- Upright shaft that takes steering torque from a gear and passes it by toothed belt to a 60-tooth pulley, turning four times as fast as that pulley.
- Heights from the base plate's top. Lower bearing: 6.35 mm bore, −3.9 to 1.07. Loose belt flange: 1.07 to 2.7, 6.5 mm bore.
- Belt: HTD 5M, 9 mm wide, 2.9 to 11.9. It is fitted from above, over the shaft.
- Gear: 9.525 mm hex bore; its hub rests on the shaft at 30.7 and ends at 45.8.
- Upper bearing: 9.525 mm hex bore, 46.0 to 53.2.
- Torque 2.25 N m; the belt's two spans together pull 200 N sideways.
- Dry, dusty, reversing all the time. 400 a year.

A quarter of 60 teeth is 15, which makes a pulley only 22.7 mm across. That is small enough to cut straight into the shaft, so there is no joint to slip. The grooves run from 2.7 to 13 mm with no flange above them, because the belt comes down from that side.

Below is a 6.358 mm journal, a light press in its bearing. The bearing takes about 165 N of the belt's pull, which bends the journal at the pulley's foot with 165 × 4.1 = 680 N mm, or 27 MPa. Above the pulley a 12.5 mm body ends at 30.7 as the gear's shoulder. From there one hex, 9.45 mm across flats, drives the gear and fits the upper bearing, so no key is needed.

7075-T6 is light and strong enough. Hard anodising protects the grooves from the belt. The shaft is turned, then grooves and hex are milled from its two ends.

The part in CadQuery (millimetres):

```python
"""Steering shaft."""

import math
import cadquery as cq

HEX_BEARING_WIDTH, HEX_BEARING_LIP = 7.14, 1.57
STEER_BEARING_BORE, STEER_BEARING_WIDTH, STEER_BEARING_LIP = 6.35, 4.98, 1.07
JOURNAL_PRESS = 0.008
HEX = 9.525
HEX_PLAY = 0.075
HEX_ROUND = 10.7
EDGE = 0.3
BELT_PITCH = 5
BELT_LINE = 0.57
GROOVE_R, GROOVE_DEPTH, GROOVE_FLARE, GROOVE_TIP_R = 1.62, 2.16, 6, 0.45  # HTD 5M
SMALL_PULLEY_TEETH = 15
PLATE_GAP = 47.6
STEER_GEAR_H = 26.7
STEER_BODY_D = 12.5
SMALL_PULLEY_H = 2.7
SMALL_PULLEY_TOP = 13
STEER_DISH = 4


def polar(r, angle, centre=(0, 0)):
    return centre[0] + r * math.cos(math.radians(angle)), centre[1] + r * math.sin(math.radians(angle))


SMALL_PULLEY_R = SMALL_PULLEY_TEETH * BELT_PITCH / (2 * math.pi)
DECK_BEARING_H = PLATE_GAP - HEX_BEARING_LIP


def stepped(z, *rounds, edge=EDGE):
    """Rounds (diameter, z of its top) stacked from z, with every outer corner chamfered."""
    points = []
    for k, (d, top) in enumerate(rounds):
        for level, other, toward in ((z, k - 1, 1), (top, k + 1, -1)):
            step = (d - rounds[other][0]) / 2 if 0 <= other < len(rounds) else math.inf
            c = min(edge, step / 2)
            points += [(d / 2 - c, level), (d / 2, level + toward * c)][::toward] if c > 0 else [(d / 2, level)]
        z = top
    return points


SMALL_PULLEY_D = 2 * (SMALL_PULLEY_R - BELT_LINE)
STEER_SHAFT_H = STEER_BEARING_LIP - STEER_BEARING_WIDTH
STEER_HEX_H, STEER_SHAFT_TOP = STEER_GEAR_H + STEER_DISH, DECK_BEARING_H + HEX_BEARING_WIDTH
STEER_SHAFT = stepped(
    STEER_SHAFT_H,
    (STEER_BEARING_BORE + JOURNAL_PRESS, SMALL_PULLEY_H),
    (SMALL_PULLEY_D, SMALL_PULLEY_TOP),
    (STEER_BODY_D, STEER_HEX_H),
    (HEX_ROUND, STEER_SHAFT_TOP),
)


def hex_flats(across, z, height, play=HEX_PLAY):
    """What is milled off a round to leave a hex for a bore of that size."""
    return (
        cq.Workplane("XY", origin=(0, 0, z))
        .circle(across)
        .polygon(6, (across - play) / math.cos(math.radians(30)))
        .extrude(height)
    )


def groove_centres(radius):
    """Of the HTD groove on +x, in a pulley of that pitch radius: the centres of its floor and of one rounded tip."""
    rim = radius - BELT_LINE
    floor = rim - GROOVE_DEPTH + GROOVE_R
    lean = math.asin((GROOVE_R + GROOVE_TIP_R - floor * math.sin(math.radians(GROOVE_FLARE))) / (rim - GROOVE_TIP_R))
    return (floor, 0), polar(rim - GROOVE_TIP_R, GROOVE_FLARE + math.degrees(lean))


def belt_groove(radius, z, height):
    """The HTD 5M groove on +x, in a pulley of that pitch radius."""
    floor, tip = groove_centres(radius)
    out = math.degrees(math.atan2(tip[1], tip[0]))
    foot = polar(GROOVE_R, 90 + GROOVE_FLARE, floor)
    waist = polar(GROOVE_TIP_R, GROOVE_FLARE - 90, tip)
    bend = polar(GROOVE_TIP_R, (GROOVE_FLARE - 90 + out) / 2, tip)
    lip = polar(GROOVE_TIP_R, out, tip)
    clear = polar(radius + 1, out)
    return (
        cq.Workplane("XY", origin=(0, 0, z))
        .moveTo(*foot)
        .threePointArc(polar(GROOVE_R, 180, floor), (foot[0], -foot[1]))
        .lineTo(waist[0], -waist[1])
        .threePointArc((bend[0], -bend[1]), (lip[0], -lip[1]))
        .lineTo(clear[0], -clear[1])
        .lineTo(*clear)
        .lineTo(*lip)
        .threePointArc(bend, waist)
        .close()
        .extrude(height)
    )


shaft = (
    cq.Workplane("XZ")
    .polyline([(0, STEER_SHAFT_H), *STEER_SHAFT, (0, STEER_SHAFT_TOP)])
    .close()
    .revolve(360, (0, 0, 0), (0, 1, 0))
)

groove = belt_groove(SMALL_PULLEY_R, SMALL_PULLEY_H, SMALL_PULLEY_TOP - SMALL_PULLEY_H)
for k in range(SMALL_PULLEY_TEETH):
    shaft = shaft.cut(groove.rotate((0, 0, 0), (0, 0, 1), k * 360 / SMALL_PULLEY_TEETH))

result = shaft.cut(hex_flats(HEX, STEER_HEX_H, STEER_SHAFT_TOP - STEER_HEX_H))
```
